Wanted: the cover that closes a drive wheel's gear housing, holds two shaft ends and carries the brake. Datum: the input axis and the housing's seat, in mm, outward positive.

- Housing: opening of 58.6 radius about both axes, 65 apart; recess of 71 radius; 0.5 gasket.
- Input shaft: bearing 6002 from −6 to 3; outside it a 15 × 26 × 7 seal.
- Countershaft, 65 above: bearing 6203 from −5 to 7.
- Both bearings need 0.3 end float.
- The gears' teeth end at −7.
- Brake: 100 across, seated at 11, three M5 screws on a 90 circle at 60°, 180° and 300°, reaching 8.5 in.
- Bearing loads up to 0.6 kN (input) and 3.2 kN (countershaft).
- The shafts must stay true to bores in the housing.
- Grease is filled from outside and must not reach the brake.
- 600 a year.

The brake's face and the gasket leave a plate 10.5 mm thick. That is too thin for the bearings and for blind brake threads, which need nearly 14 mm with their drill points. So a boss reaches inward to −6 and makes it 17 mm there. It has a 51 mm radius under the brake, which keeps all three threads blind and out of the grease, and 26 mm round the upper bearing, a wall of 6 mm.

Each bearing seat ends 0.3 mm behind its ring, which gives the float. The upper seat is closed; the lower one opens into the seal's 26 mm bore.

Eight counterbored M5 screws sit at 64 mm radius, midway across the sealing band. Two 5 mm dowels place the cover, with their holes held within 0.025 mm. Seats and dowel holes are milled in one set-up, so the shafts line up.

The filling plug's M10 × 1 hole lies outside the brake. 6061-T6 plate is light and mills fast; no casting pattern is needed.

The part in build123d (millimetres):

```python
"""Gear cover. The input axis is z, outward positive; the housing's seat lies at z = 86, so take 86 off for the brief's figures. The countershaft lies toward +y."""

import math
from build123d import *

ROUND = "round"
PITCH = {2.5: 0.45, 3: 0.5, 4: 0.7, 5: 0.8, 6: 1, 8: 1.25, 10: 1.5}  # ISO metric coarse
CLEAR = {2.5: 2.9, 3: 3.4, 4: 4.5, 5: 5.5, 6: 6.6, 8: 9, 10: 11}
SINK = {3: 6, 5: 9.5, 6: 11, 8: 14, 10: 18}
BEARING = {6002: (15, 32, 9), 6003: (17, 35, 10), 6203: (17, 40, 12), 6204: (20, 47, 14)}
DOWEL_FIT = 0.02  # a dowel's hole is so much under in the piece that keeps it, and over in the other


def polar(radius, angle, centre=(0, 0)):
    return (centre[0] + radius * math.cos(math.radians(angle)), centre[1] + radius * math.sin(math.radians(angle)))


def circle_of(diameter, count, first=0):
    return [polar(diameter / 2, first + k * 360 / count) for k in range(count)]


COVER_SEAT = 86
FIRST_MODULE = 1.25
INPUT_TEETH = 18
GEAR_TEETH = 86
CENTRES = FIRST_MODULE * (INPUT_TEETH + GEAR_TEETH) / 2
COUNTER_END_D, COUNTER_END_BORE, COUNTER_END_W = BEARING[6203]
INPUT_END_D, INPUT_END_BORE, INPUT_END_W = BEARING[6002]
COVER_BOSS = 80
GEAR_HUB_TO = COVER_BOSS + 1
END_FLOAT = 0.3  # of both shafts, so that neither the gasket's squeeze nor heat loads the bearings
COUNTER_TIP = GEAR_HUB_TO + COUNTER_END_W
GASKET_T, COVER_R, COVER_FACE, COVER_SCREW_R = 0.5, 70, 97, 64
COVER_BOSS_R, BRAKE_BOSS_R, BRAKE_THREAD = 26, 51, 10  # the boss keeps the brake's threads blind, out of the grease
COVER_IN, COVER_SHOULDER, COUNTER_FLOOR = COVER_SEAT + GASKET_T, COVER_BOSS + INPUT_END_W + END_FLOAT, COUNTER_TIP + END_FLOAT
COVER_SCREWS = [*[polar(COVER_SCREW_R, a, (0, CENTRES)) for a in (30, 90, 150)], (-COVER_SCREW_R, CENTRES / 2),
                *[polar(COVER_SCREW_R, a) for a in (210, 270, 330)], (COVER_SCREW_R, CENTRES / 2)]  # M5
COVER_DOWELS = [polar(COVER_SCREW_R, 60, (0, CENTRES)), polar(COVER_SCREW_R, 240)]
COVER_DOWEL_D = 5
COVER_SINK = 5.5
COVER_SEAL_D = 26
COUNTER_RELIEF_D = 33
COUNTER_RELIEF = 1
FILL_AT = polar(44, 135, (0, CENTRES))  # M10 x 1
BRAKE_SCREWS = circle_of(90, 3, 60)


def outline(section):
    """A half section with its corners broken, as points (radius, z, centre of the arc that ends there or None)."""
    points = []
    for before, corner, after in zip(section[-1:] + section[:-1], section, section[1:] + section[:1]):
        here = Vector(corner[0] / 2, corner[1])
        if len(corner) == 2:
            points.append((here.X, here.Y, None))
            continue
        back, on = ((Vector(p[0] / 2, p[1]) - here).normalized() for p in (before, after))
        half = math.radians(back.get_angle(on)) / 2
        size = corner[2] / math.tan(half) if ROUND in corner else corner[2]
        centre = here + (back + on).normalized() * (corner[2] / math.sin(half))
        start, end = here + back * size, here + on * size
        points += [(start.X, start.Y, None), (end.X, end.Y, (centre.X, centre.Y) if ROUND in corner else None)]
    return points


def half_section(section):
    points = outline(section)
    with BuildSketch(Plane.XZ) as sketch:
        with BuildLine():
            for a, b in zip(points[-1:] + points[:-1], points):
                if b[2]:
                    centre = Vector(b[2])
                    way = (Vector(a[:2]) + Vector(b[:2]) - centre * 2).normalized()
                    ThreePointArc(a[:2], centre + way * (Vector(a[:2]) - centre).length, b[:2])
                else:
                    Line(a[:2], b[:2])
        make_face()
    return sketch.sketch


def turned(section):
    with BuildPart() as piece:
        revolve(half_section(section), Axis.Z)
    return piece.part


def tapped(d, depth, mouth=0):
    """The room of a blind thread, drilled three pitches deeper."""
    core, deep = core_of(d), depth + 3 * PITCH[d]
    top = [(d + 2 * mouth, 0), (d, -mouth)] if mouth else [(d, 0)]
    return turned([(0, 0), *top, (d, -depth), (core, -depth), (core, -deep), (0, -deep - 0.3 * core)])


def core_of(d):
    return {2.5: 2.05, 8: 6.8}.get(d, d - PITCH[d])


def plain(d, depth, mouth=0):
    top = [(d + 2 * mouth, 0), (d, -mouth)] if mouth else [(d, 0)]
    return turned([(0, 0), *top, (d, -depth), (0, -depth)])


def counterbored(d, sink, depth):
    return turned([(0, 0), (SINK[d], 0), (SINK[d], -sink), (CLEAR[d], -sink), (CLEAR[d], -depth), (0, -depth)])


def from_above(points, z):
    return [Location((x, y, z)) for x, y in points]


def stadium(radius):
    """The outline round both shafts."""
    with BuildSketch() as sketch:
        with Locations((0, CENTRES / 2)):
            SlotCenterToCenter(CENTRES, 2 * radius, rotation=90)
    return sketch.sketch


def cover_boss():
    lean = math.degrees(math.asin((BRAKE_BOSS_R - COVER_BOSS_R) / CENTRES))
    with BuildSketch() as sketch:
        with BuildLine():
            low, high = [[polar(radius, a, centre) for a in (lean, tip, 180 - lean)] for radius, centre, tip in ((BRAKE_BOSS_R, (0, 0), 270), (COVER_BOSS_R, (0, CENTRES), 90))]
            ThreePointArc(*low)
            ThreePointArc(*high)
            Line(low[0], high[0])
            Line(low[2], high[2])
        make_face()
    return sketch.sketch


with BuildPart() as cover:
    with BuildSketch(Plane.XY.offset(COVER_IN)):
        add(stadium(COVER_R))
    extrude(amount=COVER_FACE - COVER_IN)
    with BuildSketch(Plane.XY.offset(COVER_BOSS)):
        add(cover_boss())
    extrude(amount=COVER_IN - COVER_BOSS, dir=(0, 0, 1))
    add(turned([(0, COVER_BOSS), (INPUT_END_BORE + 1, COVER_BOSS), (INPUT_END_BORE, COVER_BOSS + 0.5), (INPUT_END_BORE, COVER_SHOULDER),
                (COVER_SEAL_D + 1, COVER_SHOULDER), (COVER_SEAL_D, COVER_SHOULDER + 0.5), (COVER_SEAL_D, COVER_FACE), (0, COVER_FACE)]), mode=Mode.SUBTRACT)
    with Locations((0, CENTRES)):
        add(turned([(0, COVER_BOSS), (COUNTER_END_BORE + 1, COVER_BOSS), (COUNTER_END_BORE, COVER_BOSS + 0.5), (COUNTER_END_BORE, COUNTER_FLOOR),
                    (COUNTER_RELIEF_D, COUNTER_FLOOR), (COUNTER_RELIEF_D, COUNTER_FLOOR + COUNTER_RELIEF), (0, COUNTER_FLOOR + COUNTER_RELIEF)]), mode=Mode.SUBTRACT)
    with Locations(*from_above(COVER_SCREWS, COVER_FACE)):
        add(counterbored(5, COVER_SINK, COVER_FACE - COVER_IN), mode=Mode.SUBTRACT)
    with Locations(*from_above(BRAKE_SCREWS, COVER_FACE)):
        add(tapped(5, BRAKE_THREAD), mode=Mode.SUBTRACT)
    for d, points in [(COVER_DOWEL_D + DOWEL_FIT, COVER_DOWELS), (10, [FILL_AT])]:
        with Locations(*from_above(points, COVER_FACE)):
            add(plain(d, COVER_FACE - COVER_BOSS), mode=Mode.SUBTRACT)

result = cover.part
```
